Please design the right-hand side wall of a small site machine's chassis. Measure x rearward from the front axle, y from the centre line and z from the floor.

The wall is welded to an 8 mm floor plate whose underside is at z = 110 and whose edge is at y = 286.4. It also meets two bulkheads, at x = 180 to 186 and 672 to 680. Their edges lean out to y = 297 at z = 312 and then run upright. A rear panel at x = 757 to 760 starts at z = 440 and needs its edge covered.

The removable hood's lower edge passes through (182, 328), (472, 477) and (795, 549) in x and z. Its M6 screws enter at x = 581 and 640, z = 378. Two M5 screws go in at x = 256, z = 128 and 160.

Outside, a ledge centred at z = 142 passes on a lashing pull of 2.5 kN. We need 100 a year, for dusty sites.

The wall has to follow bulkheads that lean below z = 312 and stand upright above it. One 3° bend at that height does both, and the crease also stiffens the panel.

I choose 3 mm S355, laser cut and bent, and powder coated only after it is welded into the chassis. It welds readily to the thicker floor and bulkheads, which carry the main loads. The ledge spreads the lashing pull along the sheet near the floor weld.

The top is cut as an arc 0.6 to 1.8 mm below the hood's edge, so that the hood can seat without rubbing. The lower edge is flush with the floor's underside. The rear edge slopes from x = 680 at the bottom to 793 at the top. At z = 440 it is at x = 765, so it covers the rear panel.

The two hood holes are 6.6 mm, to give the M6 screws some float. The two M5 holes are tapped directly in the sheet.

CAD program (CadQuery, mm):

```python
"""Far side."""

import math
import cadquery as cq

FLOOR_Z = 110
FRAME_T = 8
BODY_FRONT, BODY_HALF, SIDE_T = 180, 300, 3
BODY_INSIDE = BODY_HALF - SIDE_T
CREASE_Z, TUCK = 312, 3  # the side plates lean in below the crease
SIDE_ARCH = [(BODY_FRONT, 326), (470, 475), (793, 547)]
BULKHEAD_X = 672
BODY_REAR = BULKHEAD_X + FRAME_T
LEDGE_Z = 142
MOUTH_SCREW_X = 256
MOUTH_SCREW_RISE = (-14, 18)
REAR_TOP = 440
HOOD_END = 796
HOOD_SCREWS = [(581, 378), (640, 378)]
CLEAR = {3: 3.4, 5: 5.5, 6: 6.6, 8: 9, 10: 11, 12: 13.5, 16: 17.5, 20: 21}
BEND_R = 4


def sin(degrees):
    return math.sin(math.radians(degrees))


def cos(degrees):
    return math.cos(math.radians(degrees))


def tan(degrees):
    return math.tan(math.radians(degrees))


def polar(start, length, angle):
    return start[0] + length * cos(angle), start[1] + length * sin(angle)


def body_inside(z):
    """Half the width between the side plates."""
    return BODY_INSIDE - max(CREASE_Z - z, 0) * tan(TUCK)


def body_outside(z):
    """Half the width over the side plates, below the crease."""
    return body_inside(z) + SIDE_T / cos(TUCK)


def mouth_screws():
    """The screws in the side plate at the ledge's mouth, facing outward."""
    seat = cq.Plane(
        origin=(0, body_outside(LEDGE_Z), LEDGE_Z),
        xDir=(1, 0, 0),
        normal=(0, cos(TUCK), -sin(TUCK)),
    )
    return (
        cq.Workplane(seat)
        .pushPoints([(MOUTH_SCREW_X, -z) for z in MOUTH_SCREW_RISE])
        .circle(2.5)
        .extrude(1.5 * SIDE_T, both=True)
    )


def make_far_side():
    """Side plate with an arched top and a crease."""
    top = REAR_TOP + 120
    bend = (BODY_INSIDE - BEND_R, CREASE_Z + BEND_R * tan(TUCK / 2))
    outer_r = BEND_R + SIDE_T
    sheet = (
        cq.Workplane("YZ")
        .moveTo(body_inside(0), 0)
        .lineTo(*polar(bend, BEND_R, -TUCK))
        .threePointArc(polar(bend, BEND_R, -TUCK / 2), polar(bend, BEND_R, 0))
        .lineTo(BODY_INSIDE, top)
        .lineTo(BODY_HALF, top)
        .lineTo(*polar(bend, outer_r, 0))
        .threePointArc(polar(bend, outer_r, -TUCK / 2), polar(bend, outer_r, -TUCK))
        .lineTo(body_outside(0), 0)
        .close()
        .extrude(HOOD_END)
    )
    outline = (
        cq.Workplane("XZ")
        .moveTo(*SIDE_ARCH[0])
        .threePointArc(*SIDE_ARCH[1:])
        .lineTo(BODY_REAR, FLOOR_Z)
        .lineTo(BODY_FRONT, FLOOR_Z)
        .close()
        .pushPoints(HOOD_SCREWS)
        .circle(CLEAR[6] / 2)
        .extrude(-(BODY_HALF + 1))
    )
    return sheet.intersect(outline).cut(mouth_screws())


result = make_far_side()
```
